We need the housing at the end of a drone's arm. It holds the motor above and its controller board inside, and it must get rid of the board's heat. We build 12,000 a year. Datum: the rotor's axis, at the height of the arm tube's axis.

- Arm tube: 28 mm outside, ending 60 mm inboard. It has a 3.1 mm hole in each flank, 72 mm inboard and 3 degrees above level. One housing must serve for a cant of 3 degrees either way.
- Motor: a 70 mm disc whose underside is at +9 mm, with four M3 threads on a 30.5 mm radius at 45 degrees.
- Board: 66 mm across, with a notch of 6 mm radius round each of the motor's screws and a flat edge 27 mm inboard; underside at -4.5, two M2 screws 28 mm to either side. Its hot parts lie underneath, over 22 x 40 mm.
- A 16 x 8 mm plug comes in from the tube; a 10 mm square lamp faces outward.
- Thrust 50 N, motor torque up to 2.2 N m, drizzle.

The housing is a clamp and a heat sink at once, so it is metal. A plastic clamp would creep and loosen, and would keep the heat in. At 12,000 a year A380 die casting suits the shape, parted level through the tube's axis.

The cup is 74 mm across and 20 high, with a flat floor 3.5 mm under the board for a thermal pad. Three holes drain it. Four posts carry the motor; its screws come from below, so the motor lifts off and uncovers the board.

The socket is cast tapered and then bored parallel to 28.1 mm over 28 mm. It is slit underneath and closed by two M3 screws through ears. A tapped boss on each flank, exactly level, takes a screw into the tube. As the tube's holes lie 3 degrees higher, the flank chosen decides the cant. An oval throat, at least 20 x 13 mm, passes the plug.

The part in CadQuery (millimetres):

```python
"""Motor pod."""

from math import radians, tan
import cadquery as cq

M3_CLEAR = 3.4
MOUTH = 0.6
ARM_D = 28
BOND = 0.1
POD_D, POD_H, POD_WALL, POD_SEAT, POD_MOUTH = 74, 20, 2, -60, -88
POD_COLLAR = [(-88, 0), (-88, 16.2), (-58, 16.2), (-44, 8), (-44, 0)]
POD_NECK = [(-56, 13, 10), (-47, 12.8, 9.2), (-39, 13.4, 9), (-30, 17, 9)]  # along the tube, half width, half height
POD_THROAT = [(-58, 11, 7.7), (-28, 10.2, 6.9)]  # the arm's plug passes through it
POD_BORE = [(-90, 0), (-90, 13.8), (-60, 13.2), (-60, 12.6), (-45, 6), (-45, 0)]
POD_EAR, POD_CLAMP_SCREWS = 5, [(-82, -19.5), (-74, -19.5)]
POD_KEY, POD_KEY_SEAT = -72, 18.4  # a screw in the left or the right flank enters the tube and sets the cant
POD_RIM = 2.4
POD_DRAINS = [(-29, -7), (-29, 7), (29, 0)]
POD_SCREW_R, POD_SCREW_SEAT, ARM_WINDOW = 30.5, 5, 10
ESC_Z = -4.5
ESC_HOLES = [(0, -28), (0, 28)]
BASE_Z = 9
BASE_D = 70
SLIT = 2.5


def level(z):
    return cq.Workplane("XY", origin=(0, 0, z))


def block(x0, x1, width, z0, z1, draft):
    """A block from z0 to z1, centred on y, which narrows toward z1 by its draft."""
    return level(z0).center((x0 + x1) / 2, 0).rect(x1 - x0, width).extrude(z1 - z0, taper=draft)


def rods(places, d, length, draft):
    """Round bosses on the places of a workplane, d across at the foot, which narrow by their draft."""
    cone = cq.Solid.makeCone(d / 2, d / 2 - length * tan(radians(draft)), length)
    return places.eachpoint(lambda loc: cone.moved(loc), True)


def turned_on_x(profile):
    return cq.Workplane("XZ").polyline(profile).close().revolve(360, (0, 0, 0), (1, 0, 0))


def pod_room():
    r, depth = (BASE_D + 0.3) / 2, POD_H - POD_WALL
    cone = cq.Solid.makeCone(r - depth * tan(radians(2)), r, depth, cq.Vector(0, 0, POD_WALL - POD_H / 2))
    return cq.Workplane(obj=cone).edges("<Z").fillet(1)


def oval_loft(rows):
    ovals = [cq.Workplane("YZ", origin=(x, 0, 0)).ellipse(wide, high).val() for x, wide, high in rows]
    return cq.Workplane(obj=cq.Solid.makeLoft(ovals))


def pod_casting():
    r, h, lean = POD_D / 2, POD_H / 2, 0.27
    body = (
        cq.Workplane("XZ")
        .polyline([(0, 0.4 - h), (r - POD_RIM - 0.4, 0.4 - h), (r - POD_RIM, -h), (r - 1.4, -h), (r - lean, 1.2 - h), (r, 0), (r - lean, h), (0, h)])
        .close()
        .revolve(360, (0, 0, 0), (0, 1, 0))
    )
    key = rods(cq.Workplane("XZ", origin=(POD_KEY, -ARM_D / 2, 0)), 8, POD_KEY_SEAT - ARM_D / 2, 8)
    body = (
        body.union(oval_loft(POD_NECK))
        .union(turned_on_x(POD_COLLAR))
        .union(block(POD_MOUTH + 1.5, POD_MOUTH + 18.5, 2 * POD_EAR, -14, -23.5, 1))
        .union(key)
        .union(key.mirror("XZ"))
        .cut(block(POD_MOUTH - 1, POD_SEAT - 5, SLIT + 0.6, -24, -12.5, 2))
        .cut(pod_room())
        .cut(turned_on_x(POD_BORE))
        .cut(oval_loft(POD_THROAT))
    )
    floor = POD_WALL - h
    screw_bosses = (
        level(floor)
        .polarArray(POD_SCREW_R + 3, 45, 360, 4)
        .slot2D(6 + 10.4, 10.4)
        .extrude(BASE_Z - floor, taper=2)
        .intersect(level(floor).circle(r - 1).extrude(BASE_Z - floor))
    )
    return (
        body.union(screw_bosses)
        .cut(rods(level(-h).polarArray(POD_SCREW_R, 45, 360, 4), 7, POD_SCREW_SEAT + h, 2))
        .cut(level(POD_SCREW_SEAT).polarArray(POD_SCREW_R, 45, 360, 4).circle(M3_CLEAR / 2).extrude(BASE_Z - POD_SCREW_SEAT))
        .union(rods(level(floor).pushPoints(ESC_HOLES), 5, ESC_Z - floor, 3))
        .cut(rods(level(-h).pushPoints(POD_DRAINS), 3, POD_WALL, 3))
        .cut(cq.Workplane("XY", origin=(r - 1.5, 0, 0)).box(5, ARM_WINDOW + 0.2, ARM_WINDOW + 0.2))
    )


bore_r = (ARM_D + BOND) / 2
arm_bore = turned_on_x(
    [(POD_MOUTH, 0), (POD_MOUTH, bore_r + MOUTH), (POD_MOUTH + MOUTH, bore_r), (POD_SEAT, bore_r), (POD_SEAT, 0)]
)

result = (
    pod_casting()
    .cut(arm_bore)
    .cut(cq.Workplane("XZ").center(POD_KEY, 0).circle(3 / 2).extrude(POD_KEY_SEAT, both=True))
    .cut(level(-POD_H / 2).pushPoints(ESC_HOLES).circle(2 / 2).extrude(ESC_Z + POD_H / 2))
    .cut(cq.Workplane("XZ").pushPoints(POD_CLAMP_SCREWS).circle(M3_CLEAR / 2).extrude(POD_EAR, both=True))
)
```
